- Carries a welding torch in front of a powered slide and lets it lean by hand, 30° each way.
- Datum: the lean axis, in the face where the torch's plate lies. a = forward, b = up.
- Slide block: 31 mm wide in b, centred on b = 27. Its face lies 8 mm behind the datum face, and its front end at a = -75. M4 threads at a = -82 and -104. The slide's fixed body lies 2 mm further back.
- Torch plate: pilot 9.95 mm across, 3 long. M5 threads on the axis and 13 mm forward of it.
- From the slide's side, a 2.5 mm key must reach screws sunk in the torch plate at a = -12.5 and 24.5, anywhere from b = 0.5 to 15.5.
- A box stands 4 mm in front of the face beside the slide.
- Load: 30 N sideways at the torch, 15 mm ahead of the axis.
- Yearly need: 100.

The torch must not wander sideways, so stiffness decides. I mill a flat arm of 6061, 9 mm thick and 46 wide where it leaves the slide. With 30 N acting 90 mm out it bends by about 30 × 90³/(3 × 70,000 × 2,800) = 0.04 mm.

A groove 1 mm deep and 31.1 wide fits over the slide block, so the arm can't turn on its two screws, and the rest clears the slide's body by 1 mm. The screw heads are sunk 4 mm, flush, because of the box in front.

For the lean, a 10 mm seat takes the pilot, and a curved slot of 13 mm radius takes the second screw. Its ends stop the torch at 30°. Seat and slot are cut in one holding. The nose ends at a = 22.5, so a key passes it to the front screw. For the rear one I cut a straight slot 4 mm wide.

The part in CadQuery (millimetres):

```python
"""Torch arm.

x points from the slide's side to the torch plate, y up (b) and z forward (a).
The brief's datum lies at (-31, 3, -15).
"""

from math import cos, radians, sin
import cadquery as cq


def polar(radius, angle):
    """A place at an angle clockwise from the sketch's y axis."""
    return (radius * sin(radians(angle)), radius * cos(radians(angle)))


CLEAR = {2.5: 2.9, 3: 3.4, 4: 4.5, 5: 5.5, 6: 6.6}
SINK = {3: 6, 4: 8, 5: 10, 6: 11}
LEAD = 0.4  # lead-in of seats and shafts
SLIDER_Y = 15.5
SLIDER_L = 36
SLIDER_SCREWS = (7, 29)
WEAVE_AT, WEAVE_SET = (-41, 162, 16), 28
TORCH_AT = (0, 132, 170)
TORCH_ARM_X = (-40, -31)
TORCH_ARM_OUTLINE = [(7, -126, 2), (53, -126, 2), (53, -49), (49, -45), (37, -45, 6), (23, -25, 6), (21, 4.5), (17, 7.5), (-5, 7.5), (-9, 3.5), (-9, -33), (7, -75, 6)]
TILT_AT, TILT_R, TILT, TILT_PILOT = (3, -15), 13, 30, (10, 3)
SHELF_T = 7
SHELF_SCREWS = (-27.5, 9.5)
SHELF_RISE, KEY_WAY = 15, 4  # slots in the torch plate raise the torch; a key reaches one screw past the arm's nose and the other through the arm


def arc_slot(radius, half, width):
    """The closed outline of a slot along an arc, half the angle to each side of the y axis."""
    r = width / 2
    x, y = polar(radius, half)
    dx, dy = r * cos(radians(half)), -r * sin(radians(half))
    return (
        cq.Workplane("YZ", origin=(0, *TILT_AT))
        .moveTo(*polar(radius + r, -half))
        .threePointArc((0, radius + r), polar(radius + r, half))
        .threePointArc((x + dx, y + dy), polar(radius - r, half))
        .threePointArc((0, radius - r), polar(radius - r, -half))
        .threePointArc((-x - dx, y + dy), polar(radius + r, -half))
        .close()
    )


ARM_SCREWS = [(WEAVE_AT[1] - TORCH_AT[1], WEAVE_AT[2] + WEAVE_SET + z - TORCH_AT[2]) for z in SLIDER_SCREWS]

(inner, outer), (middle, low) = TORCH_ARM_X, ARM_SCREWS[0]

arm = (
    cq.Workplane("YZ", origin=(inner, 0, 0))
    .polyline([c[:2] for c in TORCH_ARM_OUTLINE])
    .close()
    .extrude(outer - inner)
)
for corner in TORCH_ARM_OUTLINE:
    if len(corner) > 2:
        y, z, r = corner
        edge = cq.selectors.NearestToPointSelector(((inner + outer) / 2, y, z))
        arm = arm.edges(edge).fillet(r)

# slider's pocket
pocket = (
    cq.Workplane("YZ", origin=(inner, middle, low + (SLIDER_L - 30) / 2))
    .rect(2 * SLIDER_Y + 0.1, SLIDER_L + 30)
    .extrude(1)
    .edges("|X")
    .fillet(5.5)
)
arm = arm.cut(pocket)

# slider's screws and the tilt pivot
face = cq.Workplane("YZ", origin=(outer, 0, 0))
arm = arm.copyWorkplane(face).pushPoints(ARM_SCREWS).cboreHole(CLEAR[4], SINK[4], 4)
arm = arm.copyWorkplane(face).pushPoints([TILT_AT]).cboreHole(CLEAR[5], TILT_PILOT[0], TILT_PILOT[1] + 0.5)
arm = (
    arm.faces(">X")
    .edges(cq.selectors.NearestToPointSelector((outer, *TILT_AT)))
    .chamfer(LEAD)
)

# tilt slot and key way
arm = arm.cut(arc_slot(TILT_R, TILT - 0.5, 5.25).extrude(inner))
arm = arm.cut(
    cq.Workplane("YZ")
    .center((SHELF_T + SHELF_RISE) / 2, SHELF_SCREWS[0])
    .slot2D(SHELF_RISE - 0.1 + KEY_WAY, KEY_WAY)
    .extrude(inner)
)

result = arm
```
